A drone's spherical gas tank stands on four feet on a floor of 1.5 mm aluminium sheet, which is too soft for it alone. Design the stiffener that goes under each pair of feet.

Measure from the floor's centre line, along the stiffener. The feet are at ±60 mm, each held by an M4 screw from below that must pass through your part. The floor is flat out to ±112 mm, where it bends up into its side walls. Other pans stand at ±115 mm. Below the floor 30 mm is free. To one side, the edge of a valve opening lies 18 mm from the line of the screws.

Tank, valve and gas weigh 5.5 kg. At a 3 g landing each foot presses with about 41 N. Two go into each aircraft, 40 a year.

Between the side walls the feet bend the stiffener with 41 N x 55 mm = 2.3 N m. A flat strip 28 mm wide and 1.5 mm thick has a section modulus of only 10.5 mm³, which means over 210 MPa, more than 5052-H32 bears.

Folded into a channel with 18 mm flanges, the same sheet has about 240 mm³, and the stress falls to about 10 MPa. The flanges point down, into the free room.

The channel is 224 mm long, the full flat width of the floor, so that it hands its load over close to the side walls. At 28 mm wide it clears the valve opening by 4 mm.

Clear holes of 4.5 mm at ±60 mm pass the tank's screws. Rivets at ±26, ±97 and ±106 mm join it to the floor, with two at each end, where the load leaves it. Laser cutting and two bends make the piece.

CAD program (build123d, mm):

```python
"""Tank bearer."""

from build123d import *

M4_CLEAR = 4.5
RIVET_HOLE = 3.2
SHEET, BEND_R = 1.5, 1.5
BEARER_L, BEARER_W, BEARER_H, BEARER_RIVETS = 224, 28, 18, (26, 97, 106)  # channels under the tank's feet, from side wall to side wall
CRADLE_AT = 60
BOTH = (1, -1)
BEND_OUT = BEND_R + SHEET
RELIEF = 2  # a wall stops this short of a bend beside it; here there is none, and the flanges run the full length


def wall_face(length, height, holes=(), windows=()):
    """The flat part of a wall seen from inside: x along the bend, y up from the floor's underside."""
    with BuildSketch() as face:
        with Locations((0, (height + BEND_OUT) / 2)):
            Rectangle(length - 2 * (BEND_OUT + RELIEF), height - BEND_OUT)
        fillet(face.vertices().group_by(Axis.Y)[-1], 4)
        for x, y, d in holes:
            with Locations((x, y)):
                Circle(d / 2, mode=Mode.SUBTRACT)
        for x, y, long, high in windows:
            with Locations((x, y)):
                SlotOverall(long, high, mode=Mode.SUBTRACT)
    return face.sketch


def folded(floor, walls):
    """A pan on z = 0. Each wall: its turn about z from +y, the distance to its outer face, and its flat part."""
    with BuildPart() as pan:
        with BuildSketch():
            add(floor)
        extrude(amount=SHEET)
        for turn, reach, face in walls:
            outside = Rot(0, 0, turn) * Pos(0, reach)
            with BuildSketch(outside * Plane.XZ.location):
                add(face)
            extrude(amount=SHEET)
            with BuildSketch(outside * Plane.YZ.location):
                with Locations((-BEND_OUT, BEND_OUT)):
                    Circle(BEND_OUT)
                    Circle(BEND_R, mode=Mode.SUBTRACT)
                    Rectangle(BEND_OUT, BEND_OUT, align=(Align.MIN, Align.MAX), mode=Mode.INTERSECT)
            extrude(amount=face.bounding_box().max.X, both=True)
    return pan.part


def bearer_faces():
    """A channel along x, drawn upside down: its web lies on z = 0, the face that goes against the drone's floor, and its flanges point up. The screws of the tank's feet pass through the web."""
    with BuildSketch() as floor:
        Rectangle(BEARER_L, BEARER_W - 2 * BEND_OUT)
        for d, places in ((M4_CLEAR, [CRADLE_AT]), (RIVET_HOLE, BEARER_RIVETS)):
            with Locations(*[(s * x, 0) for s in BOTH for x in places]):
                Circle(d / 2, mode=Mode.SUBTRACT)
    wall = wall_face(BEARER_L + 2 * (BEND_OUT + RELIEF), BEARER_H)
    return floor.sketch, [(0, BEARER_W / 2, wall), (180, BEARER_W / 2, wall)]


result = folded(*bearer_faces())
```
